- This flange connects a gate valve to a DN 400 vacuum line and also carries the seat on which the gate seals.
- Datum: the inner face of the valve's wall, on the port axis.
- Wall: 8 mm thick with a 432.4 mm hole. The flange is welded into it, vacuum tight on the inside.
- Line side: ISO-F DN 400 to ISO 1609, with the face 35 mm outside the datum. It is 510 mm across and 20 mm thick, with a 400 mm bore for the centring ring. Sixteen M12 threads lie on a 480 mm circle, the first 11.25 degrees off the centre line.
- Gate: a 426 mm disc whose face stops 3.1 mm inside the datum. Its 5.33 mm O-ring runs on a 411 mm circle and needs 0.1 mm left between gate and seat.
- Atmosphere can press the gate toward the seat with 13.6 kN.
- Vacuum to 1e-8 mbar, bake at 150 °C.
- 60 a year.

One ring has to be a standard port outside and a flat, smooth seat inside. Making both from one piece leaves no joint between them. It is turned from a rolled 304L ring, which wastes far less than cutting a 400 mm bore out of solid plate.

- **Spigot:** 432 mm across, it enters the wall's hole with 0.2 mm all round and centres the ring for welding.
- **Seat:** the spigot's end stands 3 mm proud of the wall's inner face. The weld lies at the foot of that step, so the seat can be faced after welding without touching weld or wall. It also leaves the 0.1 mm asked for at the gate.
- **Seat width:** with its 0.5 mm inner edge broken, the flat runs from 401 to 432 mm and carries the O-ring on its 411 mm circle.
- **Neck:** 452 mm across, it shoulders on the wall and leaves 8 mm of metal between itself and the M12 holes.
- **Threads:** tapped through the 20 mm rim, outside the vacuum.

CAD program (OpenSCAD, mm):

```openscad
// Seat flange. The spigot's end is the seat.

$fn = 360;

FLANGE_D = 510;
FLANGE_T = 20;
BORE = 400;
PORT_CIRCLE = 480;
PORT_HOLES = 16;
PORT_THREAD = 12;
FACE_TO_FACE = 180;
NECK_D = 452;
SPIGOT_D = 432;
SEAT_RISE = 3;  // the seat stands clear of the wall and its weld
EDGE = 0.5;
CAVITY = 110;
WALL_T = 8;
PORT_L = (FACE_TO_FACE - CAVITY) / 2;
eps = 0.01;

// Spigot, neck and flange in one turned profile, with the bore and rim chamfers.
module body() {
    rotate_extrude()
        polygon([
            [BORE / 2 + EDGE, -SEAT_RISE],
            [SPIGOT_D / 2, -SEAT_RISE],
            [SPIGOT_D / 2, WALL_T],
            [NECK_D / 2, WALL_T],
            [NECK_D / 2, PORT_L - FLANGE_T],
            [FLANGE_D / 2 - EDGE, PORT_L - FLANGE_T],
            [FLANGE_D / 2, PORT_L - FLANGE_T + EDGE],
            [FLANGE_D / 2, PORT_L - EDGE],
            [FLANGE_D / 2 - EDGE, PORT_L],
            [BORE / 2 + EDGE, PORT_L],
            [BORE / 2, PORT_L - EDGE],
            [BORE / 2, -SEAT_RISE + EDGE]
        ]);
}

difference() {
    body();
    for (i = [0 : PORT_HOLES - 1])
        rotate([0, 0, (i + 0.5) * 360 / PORT_HOLES])
            translate([PORT_CIRCLE / 2, 0, PORT_L - FLANGE_T - eps])
                cylinder(d = PORT_THREAD, h = FLANGE_T + 2 * eps, $fn = 96);
}
```
